A small DC motor drives a throttle through gears, and this pinion sits on the motor's shaft.

- Shaft: 3.2 mm across with one flat 1.1 mm from its axis, the corners beside the flat rounded to 0.5 mm, 6 mm long beyond a 4 mm shoulder. The first 5 mm carry a straight knurl 3.27 mm across on the round side.
- Mate: plastic wheel of 52 teeth, module 0.8, 20 degrees, shift -0.3, at 25.6 mm centre distance. Its face lies 1.3 to 5.0 mm from the shoulder.
- Reduction 4.33:1.
- Torque: 0.14 N m with the motor stalled, in both directions.
- It must stay on the shaft without any further part, from -40 to 140 °C.
- 200,000 a year.

A 4.33:1 reduction from 52 teeth means 12 teeth here. At 20 degrees that few would be undercut, so they are shifted outward by 0.3 module, which the wheel's -0.3 balances at 25.6 mm. The tooth load is 140 / 4.8 = 29 N.

The piece has one outline from end to end, which suits pressing from steel powder and sintering: the teeth and the D-shaped bore come out of the die, with no cutting. Tooth roots are rounded to 0.28 mm, and the bore's corners to about 0.5.

The bore is 3.19 mm, so the flat carries torque and the knurl bites about 0.04 mm into the wall on each side. That hold does not depend on the close bore tolerance that a plain press fit would need. The length of 6 mm fills the shaft and passes the wheel's faces by 1.3 and 1.0 mm.

CAD program (CadQuery, mm):

```python
"""Pinion."""

from math import acos, atan2, cos, degrees, hypot, pi, radians, sin, sqrt, tan
import cadquery as cq

MODULE_1 = 0.8
PINION_TEETH = 12
SHIFT, BACKLASH, ROOT_R = 0.3, 0.07, 0.35  # in modules, on each gear
PINION_YS = (44.3, 50.3)
ROTOR_D = 3.2
ROTOR_FLAT = 1.1
ROTOR_GRIP = 0.01


def polar(r, angle):
    return r * cos(radians(angle)), r * sin(radians(angle))


def gear(module, teeth, shift, tooth_at):
    """An involute gear of 20 degrees, with one tooth at the given angle."""
    pitch = module * teeth / 2
    base, tip, root = pitch * cos(radians(20)), pitch + module * (1 + shift), pitch - module * (1.25 - shift)
    involute = lambda r: tan(acos(base / r)) - acos(base / r)
    half = lambda r: degrees((pi / 2 + 2 * shift * tan(radians(20)) - BACKLASH) / teeth + involute(pitch) - involute(max(r, base)))

    # Root fillets, from the radial foot of the flank to the flat floor of the gap
    fillet = ROOT_R * module
    gap = 180 / teeth - half(root)
    trim = fillet / tan(radians(90 + gap) / 2)
    floor_x, floor_y = root * cos(radians(gap)), root * sin(radians(gap)) - trim
    floor_r, floor_angle = hypot(floor_x, floor_y), degrees(atan2(floor_y, floor_x))

    radii = [root + trim] + [root + (tip - root) * k / 6 for k in range(1, 7)]
    outline = cq.Workplane("XY").moveTo(*polar(radii[0], tooth_at - half(radii[0])))
    for k in range(teeth):
        mid = tooth_at + k * 360 / teeth
        gap_mid, following = mid + 180 / teeth, mid + 360 / teeth
        up = [polar(r, mid - half(r)) for r in radii]
        down = [polar(r, mid + half(r)) for r in reversed(radii)]
        outline = (
            outline.spline(up[1:], includeCurrent=True)
            .lineTo(*down[0])
            .spline(down[1:], includeCurrent=True)
            .radiusArc(polar(floor_r, gap_mid - floor_angle), fillet)
            .lineTo(*polar(floor_r, gap_mid + floor_angle))
            .radiusArc(polar(radii[0], following - half(radii[0])), fillet)
        )
    return outline.close()


def rotor(length, grow=0):
    r, flat = ROTOR_D / 2 + grow, ROTOR_FLAT + grow
    y = sqrt(r**2 - flat**2)
    return (
        cq.Workplane("XY")
        .moveTo(flat, -y)
        .lineTo(flat, y)
        .threePointArc((-r, 0), (flat, -y))
        .close()
        .extrude(length)
        .edges("|Z")
        .fillet(0.5 + grow)
    )


width = PINION_YS[1] - PINION_YS[0]

result = (
    gear(MODULE_1, PINION_TEETH, SHIFT, 0)
    .extrude(width)
    .cut(rotor(width, -ROTOR_GRIP / 2))
)
```
